- One motor moves both sides of a gantry. This shaft carries its turn to a toothed belt on each side, so that the gantry cannot skew.
- Datum: the shaft's axis at the machine's middle, x to the right.
- End bearings: 5 × 16 × 5 mm, inner rings 8.5 mm across outside, inner faces at x = ±186 mm.
- Middle bearing: 8 × 16 × 5 mm, from x = 26 to 31 mm.
- Three bought pulleys, bore 8 mm, 20 teeth of 2 mm pitch, with belts at x = −181, 18.5 and 181 mm. Their M3 set screws stand at x = −173, 10.5 and 173 mm.
- Pulleys and middle bearing are slid on from the ends by hand.
- Torque: up to 0.42 N m enters at x = 18.5 mm and leaves in about equal halves at the outer pulleys. The gantry is placed in steps of 0.05 mm.
- 200 a year.

Twist matters more than strength, because any wind-up shows as gantry error. The body is 8 mm, the bore of the pulleys. Half the torque over the longer side, 199.5 mm, twists it by 210 × 199.5 / (77,000 × 398) = 0.0014 rad. At the belt that is 0.009 mm, well below a 0.05 mm step.

The shaft is turned from stainless 303, then ground. The body measures 7.98 mm over its whole 372 mm, so that the pulleys and the middle bearing slide along it with 0.02 mm of play. Retaining compound fixes that bearing.

The ends step down to journals of 5.006 mm, a light press in the end bearings, and 5 mm long like them. The shoulders are smaller than the 8.5 mm inner rings, so they touch nothing that stands still, and they hold the shaft endways.

Under each set screw is a flat 8 mm long and about 0.5 mm deep. The burr that a screw raises stays below the round, and the pulley still comes off.

The part in build123d (millimetres):

```python
"""Cross shaft."""

from build123d import *

UP = (0, 0, 1)
DOWN = (0, 0, -1)
CUT = Mode.SUBTRACT
DECK_T = 12.7
DECK_Z = 135
SEAT = 0.5
UNDER = DECK_Z - DECK_T
SLIDERS = {12: (45.4, 27, 13, 3, 20, 20, 3.5), 9: (39.9, 20, 10, 2, 16, 15, 3)}  # length, width, height, gap, hole pitches, thread depth
PULLEY_R = 6.11
PULLEY_MID = 11.5
BELT_T = 0.64
BELT_R = PULLEY_R + BELT_T
GANTRY_Y = -86
Y_RANGE = (-21, 237)
Y_BELT_X = 181
SADDLE_L = 60
SADDLE_T = 12
SADDLE_Z = UNDER + SEAT - SLIDERS[12][2] - SADDLE_T
HANGER_W = 22
HANGER_X = Y_BELT_X + 5
SHAFT_Y, IDLER_Y = (GANTRY_Y + end + s * (SADDLE_L + HANGER_W) / 2 for end, s in zip(Y_RANGE[::-1], (1, -1)))
SHAFT_Z = SADDLE_Z - BELT_R
SHAFT_D = 8
SHAFT_FLAT = 0.5
JOURNAL_D = 5.006
BEARING_W = 5
SHAFT_PLAY = 0.02  # in the pulleys and the middle bearing
MOTOR_BELT_X = 18.5


def at(points, way=UP, x=None):
    """Places at the points, with their z along way."""
    return [Location(Plane(p, x_dir=x, z_dir=way)) for p in points]


def on(frames, places):
    """Each of the places in each of the frames."""
    return [f * p for f in (frames if isinstance(frames, list) else [frames]) for p in places]


def lift(places, height):
    return on(places, [Pos(0, 0, height)])


SHAFT_PULLEYS = [at([(x - s * PULLEY_MID, SHAFT_Y, SHAFT_Z)], (s, 0, 0), DOWN)[0] for x, s in ((-Y_BELT_X, -1), (Y_BELT_X, 1), (MOTOR_BELT_X, 1))]

with BuildPart() as part:
    Cylinder(JOURNAL_D / 2, 2 * (HANGER_X + BEARING_W), rotation=(0, 90, 0))
    chamfer(part.edges().filter_by(GeomType.CIRCLE), 0.4)
    Cylinder((SHAFT_D - SHAFT_PLAY) / 2, 2 * HANGER_X, rotation=(0, 90, 0))
    with Locations(*[(hub.position.X, 0, -SHAFT_D / 2) for hub in lift(SHAFT_PULLEYS, 3.5)]):
        Box(8, SHAFT_D, 2 * SHAFT_FLAT, mode=CUT)  # flats for the set screws

result = part.part
```
